Needed: 300,000 hubs a year for the two driven wheels of a small indoor toy. Distances run outward from the hub's inner end.
- A 2 mm steel axle, knurled near its end, enters from the inner side and reaches 5 mm deep. It must drive the hub without slipping at 78 mN m.
- A soft tyre, 30 mm outside, 8 mm wide and 2.5 mm thick when fitted, sits on the hub from 0 to 8 mm. It must not creep off outward.
- The toy's leg passes 10 mm out, and nothing of the wheel may touch it.
- When a child leans squarely on the toy, each wheel carries up to 65 N.
- Only the outer side is seen.

A solid plug 25 mm across would sink and cool slowly, so the hub is a moulded ABS shell: a rim, a central boss and five spokes, all open to the hidden inner side. The outer face stays closed and smooth, 1.3 mm thick.

The spokes are 1 to 1.25 mm thick and the rim 1.1 to 1.4 mm, so the piece cools evenly. The pockets are rounded with 0.7 mm, which keeps cracks from starting where the spokes meet the rim.

The axle's seat is 1.98 mm across and 5 mm deep, with a lead-in, and its floor sets how far the wheel goes on. The tyre's middle lies 4 mm out, so the 65 N falls over the seat, but 1.5 mm beyond its middle. It presses there with 65 / (2 x 5) = 6.5 MPa on average, and with 6.5 x (1 + 6 x 1.5 / 5) = 18 MPa at the floor, still under the 40 MPa or so at which ABS yields. The knurl's grip at 78 mN m is to be tested.

A lip at the outer end stands 0.8 mm above the rim and stops the tyre. The whole hub is 8.9 mm long, 1.1 mm short of the leg.

The part in build123d (millimetres):

```python
"""Wheel hub."""

import math
from build123d import *

def polar(start, length, angle):
    return start[0] + length * math.cos(math.radians(angle)), start[1] + length * math.sin(math.radians(angle))


def bearing(start, end):
    return math.degrees(math.atan2(end[1] - start[1], end[0] - start[0]))


DRAFT = 0.6
SHAFT_PRESS = 1.98
LEAD_IN = 0.3
WHEEL_D = 30
WHEEL_WIDE = 8
WHEEL_IN = 27
TYRE = 2.5
SPOKES, SPOKE, SPOKE_FILLET = 5, 1.25, 0.7
AXLE_END = 32
CUT = Mode.SUBTRACT


def spot(axis, at, level):
    """A place of the side view ("y") or of the plan ("z"), at that level along the axis."""
    return Vector(at[0], level, at[1]) if axis == "y" else Vector(at[0], at[1], level)


def peg(axis, at, d, root, tip, draft=DRAFT):
    """A boss that is d across at its root, or a hole that is d across at its mouth."""
    start, end = spot(axis, at, root), spot(axis, at, tip)
    plane, long = Plane(start, z_dir=end - start), abs(tip - root)
    return Solid.make_cone(d / 2, d / 2 - long * math.tan(math.radians(draft)), long, plane) if draft else Solid.make_cylinder(d / 2, long, plane)


def pin(axis, at, d, root, tip):
    return peg(axis, at, d, root, tip, 0)


def outline(axis, corners, level, grow=0.0):
    """Lines and arcs anticlockwise round corners (a, b, radius of an arc about that centre); a negative radius is a hollow corner."""
    corners = [((a, b), r + grow) for a, b, r in corners]
    pairs = list(zip(corners, corners[1:] + corners[:1]))
    normals = [bearing(p, q) - math.degrees(math.acos((r - s) / math.dist(p, q))) for (p, r), (q, s) in pairs]
    edges = []
    for k, ((p, r), (q, s)) in enumerate(pairs):
        come, go = normals[k - 1], normals[k]
        sweep = (go - come) % 360 if r > 0 else -((come - go) % 360)
        edges.append(Edge.make_three_point_arc(*(spot(axis, polar(p, r, come + sweep * f), level) for f in (0, 0.5, 1))))
        edges.append(Edge.make_line(spot(axis, polar(p, r, go), level), spot(axis, polar(q, s, go), level)))
    return Wire(edges)


def prism(axis, corners, root, tip, draft=DRAFT, grow=0.0):
    """A rib or pad that tapers from its root, or a pocket that tapers from its mouth."""
    first = outline(axis, corners, root, grow)
    if not draft:
        return Solid.extrude(Face(first), spot(axis, (0, 0), tip - root))
    return Solid.make_loft([first, outline(axis, corners, tip, grow - abs(tip - root) * math.tan(math.radians(draft)))], ruled=True)


def bar(start, end, wide):
    return [(*start, wide / 2), (*end, wide / 2)]


def lathe(profile):
    """The solid swept about z by a profile of (radius, z)."""
    return Solid.revolve(Face(Wire.make_polygon([(r, 0, z) for r, z in profile])), 360, Axis.Z)


def press_seat(mouth, bottom, d=SHAFT_PRESS):
    """The hole along z for a knurled shaft, with a lead-in at its mouth."""
    return lathe([(0, mouth), (d / 2 + LEAD_IN, mouth), (d / 2, mouth + math.copysign(LEAD_IN, bottom - mouth)), (d / 2, bottom), (0, bottom)])


def rim(d, wide):
    """A spoked rim from z = 0, with its web and a lip for the tyre on the far face. The pockets between the spokes are rounded all round."""
    with BuildPart() as pocket:
        with BuildSketch(Plane.XZ):
            Polygon((2.3, 0), (d / 2 - 1.25, 0), (d / 2 - 1.4, wide - 0.4), (2.45, wide - 0.4), align=None)
        revolve(axis=Axis.Z, revolution_arc=360 / SPOKES)
        add([prism("z", bar((0, 0), polar((0, 0), d, 360 / SPOKES * k), SPOKE), wide, -0.1, 1) for k in range(2)], mode=CUT)
        fillet([edge for edge in pocket.edges() if edge.center().Z > 1], SPOKE_FILLET)
    with BuildPart() as hub:
        with BuildSketch(Plane.XZ):
            Polygon((0, 0), (d / 2 - 0.15, 0), (d / 2, wide), (d / 2 + 0.8, wide), (d / 2 + 0.8, wide + 0.9), (0, wide + 0.9), align=None)
        revolve(axis=Axis.Z)
        with PolarLocations(0, SPOKES):
            add(pocket.part, mode=CUT)
    return hub.part


with BuildPart() as hub:
    add(rim(WHEEL_D - 2 * TYRE, WHEEL_WIDE))
    add([press_seat(0, AXLE_END - WHEEL_IN), pin("z", (0, 0), 1.1, 0, WHEEL_WIDE - 1)], mode=CUT)

result = hub.part
```
